A tester's touch screen needs a lid that protects it in the bag and shades it outdoors, staying at any angle up to 210 degrees. Datum is the middle of the hinge axis, lid shut. The case face lies 0.5 mm in front of the axis and ends 150 mm below it. At the top, a hump 50 mm wide in the middle rises 4 mm above the axis; beside it the face leans back 8 degrees from 15 mm down, and ends 6 mm down. The glass recess spans x = -104.5 to 83.5, from 15 to 140 mm down. Keys stand 1.2 mm proud of the face. Bumpers begin at x = ±109.5 and stand 7 mm in front of the face.

You turn between lugs 9.8 mm apart, centred on x = ±99. Fixed 4 mm pins carry rubber bushes, 6.4 mm across with flats at 5.6 mm and 8 mm long, which must be gripped without turning; relaxed friction totals 0.25 N m. At 210 degrees, stops meet your outer side 6 mm from the axis, between 5 and 9 mm along. Someone may then push the free edge with 10 N. A 12 x 3 x 3 mm magnet goes opposite one in the case, 142.5 mm down. Yearly need: 5,000.

It has to be stiff, tough and opaque: black polycarbonate, moulded in a polished tool. The lid is a shallow tray 215 mm wide with a 2.5 mm wall. Its rim lands on the case face outside the glass, save at the hinge end, where the face leans back up to 1 mm from it and makes room for the arms. The inner face stays 2 mm off the case, clearing the keys by 0.8 mm.

Two knuckles, 10 mm across and 9 mm long, leave 0.4 mm to each lug. Their seats are 0.1 mm a side smaller than the bushes, and the flats stop these from turning. The lid weighs about 100 g, so its moment is 0.1 x 9.81 x 0.077 = 0.08 N m, a third of the friction.

On the stops, 10 N at the edge makes 1.5 N m at two narrow arms. A leaf on the outer face, 1 mm thick and 26 mm wide, spreads that into the wall. It stands 5.5 mm in front of the case, 1.5 mm below the bumpers. A tab overhangs the case face by 2 mm for the finger.

CAD program (CadQuery, mm):

```python
"""Cover."""

import cadquery as cq

HINGE_X = 99
HINGE_Y = 0.5
KNUCKLE_R = 5
KNUCKLE_L = 9
LUG_L = 3.6
HINGE_GAP = 0.4
LUG_AT = (KNUCKLE_L + LUG_L) / 2 + HINGE_GAP  # each knuckle turns between two lugs of the shell
COVER_X = HINGE_X + LUG_AT + LUG_L / 2
COVER_FROM, COVER_L, COVER_T, TAB_L, TAB_FOOT, TAB_TOP = 8, 146, 2.5, 6, 29, 19
LEAF_W, LEAF_L, LEAF_T = 26, 62, 1  # a leaf on the outer face leads the stop's moment into the cover
BUSH_D = 6.4
BUSH_FLAT = 2.8
MAGNET_AT = 142.5
MAGNET_W = 12
MAGNET_H = 3
MAGNET_T = 3


def drawn(sketch, y0, y1, draft=0.0):
    """A sketch in (x, z) extruded from depth y0 to y1, narrowing as it goes."""
    return cq.Workplane("XZ", origin=(0, y0, 0)).placeSketch(sketch).extrude(y0 - y1, taper=draft)


def block(at, w, h, y0, y1, r=0.0, draft=0.0):
    sketch = cq.Sketch().rect(w, h)
    if r:
        sketch = sketch.vertices().fillet(r).reset()
    return drawn(sketch, y0, y1, draft).translate((at[0], 0, at[1]))


def knuckle(x, long):
    """A hinge barrel along x, its ends crowned for draft."""
    r, l = KNUCKLE_R, long / 2
    profile = [(0, -l), (3.5, -l), (r - 0.3, 0.05 - l), (r, 0.3 - l), (r, l - 0.3), (r - 0.3, l - 0.05), (3.5, l), (0, l)]
    return (
        cq.Workplane("XZ")
        .polyline(profile)
        .close()
        .revolve(360, (0, 0, 0), (0, 1, 0))
        .rotate((0, 0, 0), (0, 1, 0), 90)
        .translate((x, 0, 0))
    )


def web(x, wide, *profile):
    """A (y, z) profile, as wide along x to either side."""
    return cq.Workplane("YZ", origin=(x, 0, 0)).polyline(profile).close().extrude(wide / 2, both=True)


def bush_outline(grow):
    """Round, with two flats that key the bush in its knuckle."""
    return cq.Sketch().circle(BUSH_D / 2 + grow).rect(2 * (BUSH_FLAT + grow), 2 * BUSH_D, mode="i")


def bush_seat(side):
    return (
        cq.Workplane("YZ", origin=(side * HINGE_X, 0, 0))
        .placeSketch(bush_outline(-0.1))
        .extrude(KNUCKLE_L / 2, both=True)
    )


def cover_outline(inset):
    x, near, far = COVER_X - inset, -COVER_FROM - inset, inset - COVER_L
    half = [(TAB_TOP - inset / 4, far - TAB_L), (TAB_FOOT - inset / 4, far), (x, far), (x, near)]
    points = half + [(-x, z) for x, z in reversed(half)]
    return cq.Sketch().polygon(points + points[:1]).vertices("not >Y").fillet(5 - inset).reset()


def make_cover():
    """Shut, about its hinge axis; its rim lies on the fascia."""
    rim, inside = -HINGE_Y, COVER_T - KNUCKLE_R
    cover = drawn(cover_outline(0), rim, -KNUCKLE_R, 3).faces("<Y").edges("not >Z").fillet(1.5)
    cover = (
        cover.cut(drawn(cover_outline(COVER_T), rim, inside, 3))
        .union(block((0, -MAGNET_AT), MAGNET_W + 3.5, MAGNET_H + 3.5, inside, rim - 0.2, 1, 3))
        .cut(block((0, -MAGNET_AT), MAGNET_W + 0.2, MAGNET_H + 0.2, rim - 0.2, rim - 0.2 - MAGNET_T))
    )
    for side in (-1, 1):
        x, out = side * HINGE_X, -KNUCKLE_R - LEAF_T
        cover = cover.union(knuckle(x, KNUCKLE_L)).union(
            web(x, KNUCKLE_L - 0.2, (-3.8, 3), (out, -1), (out, -COVER_FROM), (rim, -COVER_FROM - 2), (0.4, -KNUCKLE_R - 0.5), (0, 0))
        )
        edge = COVER_X - 1.5
        corners = [(edge, -KNUCKLE_R - 0.5), (edge - 16, -KNUCKLE_R - 0.5), (edge - LEAF_W, -COVER_FROM - 4), (edge - LEAF_W, -20), (edge - 8, -LEAF_L), (edge, -LEAF_L)]
        points = [(side * u, z) for u, z in corners][::side]
        leaf = cq.Sketch().polygon(points + points[:1]).vertices().fillet(2).reset()
        cover = (
            cover.union(drawn(leaf, inside, out, 3))
            .cut(bush_seat(side))
            .cut(block((x, -COVER_FROM), 1.5, 8, out, inside - 0.3, 0.5, 1))
        )
    return cover


result = make_cover()
```
